- Closes the top and the open side of a junction box with 325 V motor wiring.
- Datum: x from the box's middle; y outward from the side of the stage's base; z from the underside of the plate that carries the box.
- The box has three walls. The end walls' outer faces are at x ±31 and their free edges at y 94. The outer wall's face is at y 146. All top edges are at z 64.3, the end walls' free top corners are rounded to a radius of 1.5, and the carrying plate's top is at z 2.3.
- Two pillars with M3 threads stand at x ±11, y 102, and end at z 64.6. They also bond the cover to earth.
- A connector box on the moving carriage passes at y 87, and cable clips pass overhead at z 73.2.
- The cover must come off for wiring work. 200 a year.

Two faces are open and they meet at an edge, so one sheet with one bend closes both. It is 1.52 mm 304 stainless, cut by laser, bent and tumbled. Bare stainless also gives the earth bond through the pillars, with no coating to scrape off.

The cover is 62 mm wide, like the box. It rests on the pillars, 0.3 mm above the wall edges, so the screws clamp metal to metal and the walls don't hold it off. Its own wall hangs 0.3 mm in front of the end walls and stops 0.3 mm above the plate.

Its outer face is at y 92.2, 5.2 mm from the passing connector box. The top is at z 66.1. Pan heads add 2.4 mm, which leaves 4.7 mm under the clips. Two M3 screws free it for wiring work.

The model, in build123d:

```python
"""Panel cover. Top and fourth wall of the junction box.

Here the box's middle lies at x = -55, and y is negative outward from the base's side; z is as in the brief.
"""

from build123d import *

CLEAR = {3: 3.4, 4: 4.5, 5: 5.5, 6: 6.5, 8: 9}
PILLAR_L = 60
SHEET = 1.52
THICK_SHEET = 2.28
CORNER_R = 1.5
PANEL_X = -86
PANEL_ENTRY = -24
PANEL_IN = 94
PANEL_OUT = 146
PANEL_GAP = 0.3
PANEL_MIDDLE = (PANEL_X + PANEL_ENTRY) / 2
PANEL_TOP = 2 * THICK_SHEET + PILLAR_L
PANEL_PILLARS = ((-66, -102), (-44, -102))


def row(pitch, count):
    return [(i - (count - 1) / 2) * pitch for i in range(count)]


def pair(span):
    return row(span, 2)


def level(points, z):
    return Locations(*[(x, y, z) for x, y in points])


def folded(points, length, thickness=SHEET, plane=Plane.YZ, free_ends=(0, -1)):
    """Sheet bent along the middle line through points, centred on the plane, with the corners of its free ends rounded."""
    with BuildPart() as sheet:
        with BuildSketch(plane):
            with BuildLine():
                FilletPolyline(*points, radius=1.5 * thickness)
            trace(line_width=thickness)
        extrude(amount=length / 2, both=True)
        corners = [plane.from_local_coords((*points[end], side)) for end in free_ends for side in pair(length)]
        fillet([min(sheet.edges(), key=lambda edge: (edge.center() - corner).length) for corner in corners], CORNER_R)
    return sheet.part


m = SHEET / 2
wall = PANEL_GAP + m - PANEL_IN
with BuildPart() as part:
    add(folded([(-PANEL_OUT, PANEL_TOP + m), (wall, PANEL_TOP + m), (wall, THICK_SHEET + PANEL_GAP)], PANEL_ENTRY - PANEL_X, plane=Plane.YZ.offset(PANEL_MIDDLE)))
    with level(PANEL_PILLARS, PANEL_TOP + SHEET):
        Hole(CLEAR[3] / 2)

result = part.part
```
